An intermediate shaft in a robot's arm passes the roll drive from one belt to the next. This part carries it. Datum: the shaft's axis, z = 0 on the arm; the driven nut lies toward +x.

- Arm: pocket x -32 to 19, y ±26.1; M4 threads at (±7, ±21). The part must slide 2 mm each way along x to tension the lower belt.
- Pinion on the shaft: 24 mm long, flanges 20.9 mm. Its belt, 15 wide at z 16 to 31, pulls 297 N toward +x.
- Two 608 bearings, 22 x 7 mm.
- A keeper of 1.5 mm sheet, x -12 to 17, y ±25.5, lies on the foot under the four screws and holds the lower bearing's outer ring down. Its cutout round the shaft is 19 wide and open toward -x.
- A wheel turns above z = 41.5; its belt pulls 100 N toward -x at z = 47.
- The endless lower belt must be changeable without parting shaft, pinion and bearings.
- 300 a year.

If both bearings sat below the pinion, it would overhang, so I put one on each side of it, in a fork. Moments about the lower bearing give (297 x 19 - 100 x 42.5) / 32 = 44 N at the upper one and 153 N at the lower, little for a 608.

The fork is milled from 6061 flat bar. Both 22 mm seats are bored in one pass before the mouth is opened, so they line up. The pinion's flanges are smaller than the seats: once the four screws are out, the fork is lifted from the pocket, whose wall stands 2.5 mm above the keeper, and the keeper is drawn off toward +x; shaft, pinion and bearings then lift out upward as one. The mouth is 25 high and reaches 19 mm behind the axis, which leaves room to push the slack belt back off the flanges.

A 1 mm shoulder carries the lower bearing. The foot is 8 thick and 52 wide, guided by the pocket with 0.1 mm each side, and has four slots for the travel.

The model, in FreeCAD:

```python
"""Idler housing. A fork with a bearing on each side of the pinion; the busier one carries 150 N. Shaft, pinion and bearings pull up as one through the H7 seats, which frees the belt."""

import FreeCAD as App
import Part
from FreeCAD import Vector

CLEAR = {3: 3.4, 4: 4.5, 5: 5.5, 6: 6.6, 8: 9}
LEAD = 0.5
TRAVEL = 4
BEARING_OD = 22
BEARING_W = 7
IDLER_ENDS = (-28, 15)
IDLER_W = 30
IDLER_FOOT_W = 52
IDLER_SHOULDER = (19, 1)
IDLER_MOUTH = 25
IDLER_THROAT = 19
IDLER_SCREWS = [(x, y) for x in (-7, 7) for y in (-21, 21)]
IDLER_FOOT_T = IDLER_SHOULDER[1] + BEARING_W
IDLER_H = IDLER_FOOT_T + IDLER_MOUTH + BEARING_W


def turned(profile):
    """Revolves (radius, z) points about z."""
    points = [Vector(r, 0, z) for r, z in profile]
    section = Part.Face(Part.makePolygon(points + points[:1]))
    return section.revolve(Vector(0, 0, 0), Vector(0, 0, 1), 360)


def bored(z, d, depth):
    """A seat with a lead-in."""
    r = d / 2
    return turned([(0, z - depth), (r, z - depth), (r, z - LEAD), (r + LEAD, z), (0, z)])


def slots(points, thickness):
    """Slots along x that let a belt be tensioned."""
    r = CLEAR[4] / 2
    h = TRAVEL / 2
    outline = Part.Wire([
        Part.LineSegment(Vector(-h, -r, 0), Vector(h, -r, 0)).toShape(),
        Part.Arc(Vector(h, -r, 0), Vector(h + r, 0, 0), Vector(h, r, 0)).toShape(),
        Part.LineSegment(Vector(h, r, 0), Vector(-h, r, 0)).toShape(),
        Part.Arc(Vector(-h, r, 0), Vector(-h - r, 0, 0), Vector(-h, -r, 0)).toShape(),
    ])
    slot = Part.Face(outline).extrude(Vector(0, 0, thickness))
    return [slot.translated(Vector(x, y, 0)) for x, y in points]


def idler_foot():
    foot = Part.makeBox(IDLER_ENDS[1] - IDLER_ENDS[0], IDLER_FOOT_W, IDLER_FOOT_T,
                        Vector(IDLER_ENDS[0], -IDLER_FOOT_W / 2, 0))
    corners = [e for e in foot.Edges if e.BoundBox.ZLength > IDLER_FOOT_T / 2]
    return foot.makeFillet(4, corners)


body = Part.makeBox(IDLER_ENDS[1] - IDLER_ENDS[0], IDLER_W, IDLER_H,
                    Vector(IDLER_ENDS[0], -IDLER_W / 2, 0))
housing = idler_foot().fuse(body).removeSplitter()

mouth = Part.makeBox(IDLER_FOOT_W, IDLER_FOOT_W, IDLER_MOUTH,
                     Vector(-IDLER_THROAT, -IDLER_FOOT_W / 2, IDLER_FOOT_T))
housing = housing.cut(mouth)
housing = housing.cut(bored(IDLER_H, BEARING_OD, IDLER_H - IDLER_SHOULDER[1]))
housing = housing.cut(Part.makeCylinder(IDLER_SHOULDER[0] / 2, IDLER_SHOULDER[1]))
for slot in slots(IDLER_SCREWS, IDLER_FOOT_T):
    housing = housing.cut(slot)

result = housing.removeSplitter()
Part.show(result)
```
